- Guides cables through 90° from a tray run into its branch, at no less than 240 mm radius.
- Datum: the corner where the two opening planes (x = 0, y = 0) cross, at base height. Adjoining cable faces lie 266.7 mm from it on both axes; cables pass on the far side.
- Adjoining sides: 101.6 mm high, 3.2 mm thick, with flat 25.4 mm ledges toward the datum for covers and clips.
- 10 mm bolt holes at both ends, along the face: 19 mm in, heights 28.6 and 79.4 mm; 44.4 mm in, height 54 mm. Splice plates follow a curve.
- Tubes along x: 25.4 mm at y = 63.5 and 137.5, height 25.4; 28.6 mm at y = 211.5, height 19.5. Along y: 25.4 mm at x = 50.8, height 25.4.
- The tubes at y = 63.5 and x = 50.8 swell to 26 mm and flare at 90° to 29 mm, flush outside. The others are welded outside.
- Largest tube reaction: 560 N.
- 2,000 yearly.

A quarter circle of 266.7 mm radius joins the two tray ends exactly and clears the 240 mm cable limit. Because the splice plates follow a curve, it needs no straight ends.

The section repeats the adjoining sides: a 101.6 mm channel with a 3.2 mm web and 25.4 mm flanges turned toward the centre. I roll it from an extruded bar and saw off quarter turns. Rolling shortens the flange tips by (261 − 241) / 261, about 8%, so the alloy is 6061-T4, which is ductile enough and is used as formed.

Holes are drilled after rolling, since bending would distort them. Each tube hole runs along its own tube, not square to the web: 26 mm for the three smaller tubes and 29 mm for the large one. The two welded tubes rest on the floors of their holes. The two flared ones get 29 mm countersinks, cut square to the outer face. Bolt holes are also square to the web. Stress around the oblique holes needs a load test.

CAD program (CadQuery, mm):

```python
"""Left curved rail."""

from math import cos, sin, sqrt
import cadquery as cq

INCH = 25.4
RADIUS = 10.5 * INCH  # cable face of the curved rails; tighter than the 12 in at which NEMA VE 1's radii begin
RUNG_Z = 1 * INCH
RUN_SETBACK = 2 * INCH  # from a run opening to its first rung
BRANCH_SETBACK, BRANCH_PITCH = 2.5 * INCH, 74
SHORT_Y, LONG_Y, CROSS_Y = (BRANCH_SETBACK + i * BRANCH_PITCH for i in range(3))  # from the branch opening
HEIGHT = 4 * INCH
FLANGE = 1 * INCH
WEB = INCH / 8  # web and flanges
CORNER = 1  # the extrusion die rounds every corner
SPLICE_D, SPLICE_Z, SPLICE_EDGE, SPLICE_STEP = 10, 54, 19, 1 * INCH
SPLICE = [(SPLICE_EDGE, SPLICE_Z - SPLICE_STEP), (SPLICE_EDGE, SPLICE_Z + SPLICE_STEP), (SPLICE_EDGE + SPLICE_STEP, SPLICE_Z)]
TUBE_D = 1 * INCH
RUNG_HOLE = 26
FLAT_Z = 8.4  # from the axis up to the flat that cables lie on; the die leaves its creases rounded
CROSS_D = 9 / 8 * INCH  # stouter than a rung: it carries the inner rungs and is softened by their welds
CROSS_HOLE = 29  # along the tube, so it is oval in the web
CROSS_DROP = CROSS_D / 2 - FLAT_Z  # below the rungs' axes, so that its crown is level with their flats
CROSS_Z = RUNG_Z - CROSS_DROP
SWAGE_D = 29  # over bead and flare
OVERRUN = 30  # how far stock and cutters run past a web


def arc_reach(offset, depth=0):
    """How far a curved web, at a depth behind its cable face, lies from its centre along a line that passes it at this offset."""
    return sqrt((RADIUS - depth)**2 - offset**2)


def channel():
    """The rail's section: cable face on the plane's y axis, flanges toward -x."""
    return (
        cq.Sketch()
        .polygon([
            (0, 0), (0, HEIGHT), (-FLANGE, HEIGHT), (-FLANGE, HEIGHT - WEB),
            (-WEB, HEIGHT - WEB), (-WEB, WEB), (-FLANGE, WEB), (-FLANGE, 0), (0, 0),
        ])
        .vertices()
        .fillet(CORNER)
    )


def flare(mouth, d):
    """A 90 degree cone that is d across on a web's outer face."""
    return cq.Solid.makeCone(
        d / 2 - WEB, d / 2 + WEB, 2 * WEB, mouth.origin + mouth.zDir * WEB, mouth.zDir * -1
    )


def curved_rail_holes():
    """The holes as (plane, diameter), and the countersinks' planes; each plane's z points out of the cable face."""
    def across(y, z, depth=0):
        return (arc_reach(y, depth), y, z)

    def along(depth=0):
        return (RUN_SETBACK, arc_reach(RUN_SETBACK, depth), RUNG_Z)

    def facing(at, normal):
        return cq.Plane(origin=at, xDir=(0, 0, 1), normal=normal)

    def radial(at):
        return facing(at, (at[0], at[1], 0))

    holes = [(radial(across(RADIUS * end(s / RADIUS), z)), SPLICE_D) for end in (sin, cos) for s, z in SPLICE]
    # A welded tube lies on the floor of its hole; a swaged one is swelled to fill it
    tubes = [(SHORT_Y, RUNG_Z, RUNG_HOLE), (LONG_Y, RUNG_Z + (RUNG_HOLE - TUBE_D) / 2, RUNG_HOLE),
             (CROSS_Y, CROSS_Z + (CROSS_HOLE - CROSS_D) / 2, CROSS_HOLE)]
    holes += [(facing(across(y, z), (1, 0, 0)), d) for y, z, d in tubes]
    holes.append((facing(along(), (0, 1, 0)), RUNG_HOLE))
    return holes, [radial(at) for at in (across(SHORT_Y, RUNG_Z, WEB), along(WEB))]


holes, sinks = curved_rail_holes()
rail = (
    cq.Workplane("XZ", origin=(RADIUS, 0, 0))
    .placeSketch(channel())
    .revolve(90, (-RADIUS, 0, 0), (-RADIUS, 1, 0))
)
for place, d in holes:
    rail = rail.cut(cq.Workplane(place).circle(d / 2).extrude(OVERRUN, both=True))
for mouth in sinks:
    rail = rail.cut(cq.Workplane(obj=flare(mouth, SWAGE_D)))

result = rail
```
